This is the outer cover low on a pool robot's side. It also holds three bearings in place. Datum: x from the robot's middle, z from the tracks' underside, "out" from the middle plane.

- Pulley's ball race, bore 20 mm, at x 0, z 148, out 190 to 197. It needs centring and takes up to 160 N.
- Roller bushings, 18 mm across, at x ±184, z 41, ending at out 206.9. They sit in chassis hooks that are open downward, with their outer face at out 198. They must not drop out downward.
- Screws of 3.9 mm into bosses at x ±144, z 49 (seat at out 205.6) and x ±72.5, z 129 (seat at 163).
- A clear wheel cover, face at out 201 above z 99, with a 23.6 mm hole at the race and 14.6 mm holes at the upper screws. It has to be trapped.
- A chassis rail with 13 mm windows at x ±39 and ±117.5 whose outer edge is at out 191; the rail's top is at z 20.4 there.

The track's ends reach x ±224 and should meet a wall first. Keep below z 195. Sun, chlorine, knocks. 80,000 a year.

ASA keeps its colour in the sun, and one moulding can cover the side and locate all three bearings. The wall is 2.5 mm, crowned out to 213 mm. The plate is 445 mm long, so the track's ends stand 1.5 mm ahead of it.

A hollow boss reaches in through the clear cover and fills the race's bore with a 19.9 mm seat. Over 4 mm of length, 160 N presses with 2 MPa. Three ribs cross at the boss and spread that load over the plate.

Round cups of 18.15 mm bore slip over the ends of the roller bushings, so these cannot fall while the plate is on.

The upper edge lies on the clear cover and traps it. Four screws sit in sunken wells; the upper two reach 43 mm deep through the cover. Along the foot, four snap hooks catch the rail's windows and hold the long edge between the screws. Slots in the face let the mould reach their barbs, so no slides are needed.

The model, in FreeCAD:

```python
"""Side plate. x is the brief's x, y is its z (height), and z is its "out"."""

import math
import FreeCAD as App
import Part
from FreeCAD import Vector

WALL = 2.5
DRAFT = 0.6  # degrees, on faces along a pull, unless a feature sets its own or is straight
LEAN = math.tan(math.radians(DRAFT))
SHUT_OFF = 3  # degrees, where one half of a mould shuts on the other
CORNER, ROOT = 1.2, 0.6  # radii of inside corners: between walls, and at the roots of ribs, spigots and journals
CLEAR = 4.3
WELL = 9.6  # bore of a screw well at its mouth
ROLLER_X, ROLLER_Z = 184, 41
GUIDE_X = 72.5
GUIDE_Z = 129
PULLEY_Z = 148
BUSHING_D = 18
PULLEY_RACE_IN = 190
PULLEY_RACE = (20, 32, 7)
RAIL_Z = 18
ARM_OUT = 195
PLATE_RIM, PLATE_FACE, EAR_FACE = 197, 213, 206.5
PLATE = [(222.5, 11.5, 29), (222.5, 70.5, 30), (43, 99, 33), (39, 179, 38)]  # its noses lie behind the track's lugs, which meet a wall first
EAR = [(34, 80), (88, 80), (89.5, 160, 16), (34, 125)]
PLATE_SCREW_X, PLATE_SCREW_Z, LOW_SEAT, DEEP_SEAT = 144, 49, 205.6, 163
SNAP_XS, SNAP_W, SNAP_ROOT, SNAP_BARB = (-117.5, -39, 39, 117.5), 13, 206.6, 190.7
COVER_FACE = 201
COVER_FOOT = 99


def outline(points, grow=0.0, z=0.0):
    """A wire through corners (x, y) or (x, y, radius), grown all round, at height z."""
    spots = [Vector(p[0], p[1], z) for p in points]
    hand = math.copysign(1, sum(a.cross(b).z for a, b in zip(spots, spots[1:] + spots[:1])))
    turns = []
    for k, spot in enumerate(spots):
        a = (spot - spots[k - 1]).normalize()
        b = (spots[(k + 1) % len(spots)] - spot).normalize()
        spot = spot + Vector(a.y + b.y, -a.x - b.x, 0) * (hand * grow / (1 + a.dot(b)))
        angle = math.atan2(a.cross(b).z, a.dot(b))
        radius = max(points[k][2] + grow * hand * math.copysign(1, angle), 0.3) if len(points[k]) > 2 else 0
        if radius:
            leg, sag = radius * math.tan(abs(angle) / 2), radius * (1 / math.cos(angle / 2) - 1)
            turns.append([spot - a * leg, spot + (b - a).normalize() * sag, spot + b * leg])
        else:
            turns.append([spot])
    edges = []
    for this, following in zip(turns, turns[1:] + turns[:1]):
        if len(this) > 1:
            edges.append(Part.Arc(*this).toShape())
        edges.append(Part.LineSegment(this[-1], following[0]).toShape())
    return Part.Wire(edges)


def both(half):
    """The corners of a symmetric outline from those of its right half."""
    return half + [(-p[0], *p[1:]) for p in half[::-1] if p[0]]


def rect(x0, x1, y0, y1, radius=0):
    return [(x, y, radius) if radius else (x, y) for x, y in ((x0, y0), (x1, y0), (x1, y1), (x0, y1))]


def centred(width, height, radius=0, y=0):
    return rect(-width / 2, width / 2, y - height / 2, y + height / 2, radius)


def clean(shape):
    """The shape with the faces and edges merged that lie on the same surface or curve, if that keeps its volume."""
    try:
        unify = Part.ShapeUpgrade.UnifySameDomain(shape, True, True, True)
        unify.build()
        merged = unify.shape()
    except AttributeError:
        merged = shape.removeSplitter()
    return merged if abs(merged.Volume - shape.Volume) < 0.5 else shape


def ruled(wires):
    """A ruled loft through wires, whose flat sides are true planes."""
    faces = []
    for face in Part.makeLoft(wires, True, True).Faces:
        if not isinstance(face.Surface, Part.Plane) and face.findPlane():
            corners = [v.Point for v in face.OuterWire.OrderedVertexes]
            face = Part.Face(Part.makePolygon(corners + corners[:1]))
        faces.append(face)
    shell = Part.makeCompound(faces)
    shell.sewShape()
    return Part.Solid(shell.Shells[0])


def drafted(points, start, end, draft=DRAFT):
    """A drafted extrusion: full size at start, and shrinking toward end."""
    loss = abs(end - start) * math.tan(math.radians(draft))
    return ruled([outline(points, 0, start), outline(points, -loss, end)])


def blended(points, levels):
    """A ruled loft of an outline through levels (z, grow) or (z, grow, blend radius)."""
    solid = ruled([outline(points, level[1], level[0]) for level in levels])
    for z, _, *radius in levels:
        if radius:
            solid = solid.makeFillet(radius[0], [e for e in solid.Edges if all(abs(v.Z - z) < 1e-4 for v in e.Vertexes)])
    return solid


def inside_corners(solid, where):
    """The edges of a solid that are sharp inside corners, and whose middles pass the test."""
    corners = []
    for edge in solid.Edges:
        if edge.Length < 1e-3:
            continue
        spot = edge.valueAt(edge.getParameterByLength(edge.Length / 2))
        if not where(spot):
            continue
        faces = solid.ancestorsOfType(edge, Part.Face)
        if len(faces) != 2:
            continue
        a, b = [face.normalAt(*face.Surface.parameter(spot)) for face in faces]
        if a.cross(b).Length > 0.5:
            # at an inside corner, the second face rises on the open side of the first
            beside = spot + (a - b * a.dot(b)) * 0.01
            if faces[1].distToShape(Part.Vertex(beside))[0] < 1e-3:
                corners.append(edge)
    return corners


def rod(diameter, start, end, draft=DRAFT):
    """A round rod along z, of that diameter at start and shrinking toward end."""
    near, length = diameter / 2, abs(end - start)
    base = Vector(0, 0, min(start, end))
    if not draft:
        return Part.makeCylinder(near, length, base)
    far = near - length * math.tan(math.radians(draft))
    return Part.makeCone(near, far, length, base) if end > start else Part.makeCone(far, near, length, base)


def boss(diameter, start, end, at=((0, 0),), draft=DRAFT):
    """Round bosses or pockets, of that diameter at start and shrinking toward end."""
    solid = rod(diameter, start, end, draft)
    return [solid.translated(Vector(x, y, 0)) for x, y in at]


def hole(diameter, start, end, at=((0, 0),)):
    """Straight pin holes."""
    return boss(diameter, start, end, at, draft=0)


def pair(x, y):
    return [(x, y), (-x, y)]


def screw_wells(part, at, face, seat):
    """The part with sunken screw seats, from a cover's face down to the boss that they bear on."""
    part = clean(part.fuse(boss(WELL + 4.4, face - 1, seat, at)))
    part = clean(part.cut(boss(WELL, face + 1, seat + WALL, at)))
    return clean(part.cut(hole(CLEAR, seat - 1, seat + WALL + 1, at)))


def plate_body(inset=0.0):
    """The side plate's crowned body and its two ears; with an inset, the room inside them."""
    rim = PLATE_RIM - bool(inset)
    crown = blended(both(PLATE), [(rim, -inset), (203 - 0.6 * inset, -0.4 - inset, 3.5 - inset), (PLATE_FACE - inset, -21 - 0.25 * inset, 14 - inset)])
    ear = blended(EAR, [(rim, -inset), (204 - 0.7 * inset, -0.2 - inset), (EAR_FACE - inset, -3.5 - 0.3 * inset)])
    return clean(crown.fuse([ear, ear.mirror(Vector(0, 0, 0), Vector(1, 0, 0))]))


def hook_slots():
    """The slots in the side plate's face that free the hooks' barbs. They narrow on the three sides where the mould shuts."""
    def slot(x, out):
        loss = (SNAP_ROOT - out) * math.tan(math.radians(SHUT_OFF))
        return outline(rect(x - SNAP_W / 2 + loss, x + SNAP_W / 2 - loss, RAIL_Z + 0.35 + loss, RAIL_Z + 3.2 - (SNAP_ROOT - out) * LEAN), z=out)
    return [ruled([slot(x, PLATE_FACE + 1), slot(x, SNAP_BARB)]) for x in SNAP_XS]


race_end = PULLEY_RACE_IN + PULLEY_RACE[2]
hub = rod(23, PLATE_FACE - 2, race_end).translated(Vector(0, PULLEY_Z, 0))  # centres the pulley's ball race

plate = plate_body()
cup = rod(BUSHING_D + 4.8, PLATE_FACE, ARM_OUT + 3.5).cut(rod(BUSHING_D + 0.15, ARM_OUT + 3, PLATE_FACE + 1))  # locks a roller's bushing in its hook
cups = [cup.translated(Vector(x, y, 0)) for x, y in pair(ROLLER_X, ROLLER_Z)]
rib = drafted(centred(1.6, 80, 0.6), PLATE_FACE, PLATE_RIM - 2)
ribs = [rib.rotated(Vector(0, 0, 0), Vector(0, 0, 1), turn).translated(Vector(0, PULLEY_Z, 0)) for turn in (30, 90, 150)]  # carry the track's pull from the pulley's boss to the rim
room = clean(plate_body(WALL).cut(ribs + cups))
plate = clean(plate.cut(room))
plate = clean(plate.fuse(hub))
plate = clean(plate.makeFillet(ROOT, inside_corners(plate, lambda spot: spot.z > PLATE_RIM + 0.1 and math.hypot(spot.x, spot.y - PULLEY_Z) < 40.5)))

cover = Part.makeBox(200, 190 - (COVER_FOOT - 4), COVER_FACE + 0.2 - (PLATE_RIM - 1), Vector(-100, COVER_FOOT - 4, PLATE_RIM - 1))
plate = clean(plate.cut(cover))  # lies on the clear cover
flanges = [Part.makeBox(39, 18.5, PLATE_FACE - (PLATE_RIM - 1), Vector(x - 19.5, y, PLATE_RIM - 1)) for x, y in pair(ROLLER_X - 0.5, 0)]
plate = clean(plate.cut(flanges))  # the wheels' flanges show here

plate = screw_wells(plate, pair(PLATE_SCREW_X, PLATE_SCREW_Z), PLATE_FACE, LOW_SEAT)
plate = screw_wells(plate, pair(GUIDE_X, GUIDE_Z), EAR_FACE, DEEP_SEAT)
for at, face in ((pair(PLATE_SCREW_X, PLATE_SCREW_Z), PLATE_FACE), (pair(GUIDE_X, GUIDE_Z), EAR_FACE)):
    plate = clean(plate.cut(boss(WELL + 3.6, face + 0.5, face - 1.4, at, draft=45)))
for x, y in ((ROLLER_X, ROLLER_Z), (PLATE_SCREW_X, PLATE_SCREW_Z), (GUIDE_X, GUIDE_Z)):  # the roots of cups and wells
    plate = clean(plate.makeFillet(CORNER, inside_corners(plate, lambda spot: spot.z > COVER_FACE and WELL / 2 + 1 < math.hypot(abs(spot.x) - x, spot.y - y) < 13)))

journal = hub.common(cover)  # it reaches on through the clear cover
journal = journal.fuse(boss(PULLEY_RACE[0] - 0.1, race_end, race_end - 4, [(0, PULLEY_Z)], draft=0)
                       + boss(PULLEY_RACE[0] - 0.1, race_end - 4, PULLEY_RACE_IN + 1, [(0, PULLEY_Z)], draft=8))
plate = plate.fuse(clean(journal))
bore = rod(17, PULLEY_RACE_IN, PLATE_FACE - WALL).translated(Vector(0, PULLEY_Z, 0))
bore = bore.makeFillet(CORNER, [e for e in bore.Edges if e.BoundBox.ZMin > PLATE_FACE - WALL - 0.1])
plate = plate.cut(bore)

hook = [(RAIL_Z + 5.4, SNAP_ROOT), (RAIL_Z + 5, 187), (RAIL_Z + 3.6, 185.5), (RAIL_Z + 1.6, 189.5), (RAIL_Z + 1.6, SNAP_BARB), (RAIL_Z + 3, SNAP_BARB), (RAIL_Z + 2.9, SNAP_ROOT)]
side = Part.Face(Part.makePolygon([Vector(-SNAP_W, y, z) for y, z in hook + hook[:1]]))
tapered = side.extrude(Vector(2 * SNAP_W, 0, 0)).common(drafted(centred(SNAP_W, 20, y=RAIL_Z), SNAP_ROOT, 185, draft=SHUT_OFF))  # as its slot is
plate = plate.fuse([tapered.translated(Vector(x, 0, 0)) for x in SNAP_XS])
plate = plate.cut(hook_slots())

result = clean(plate)
Part.show(result)
```
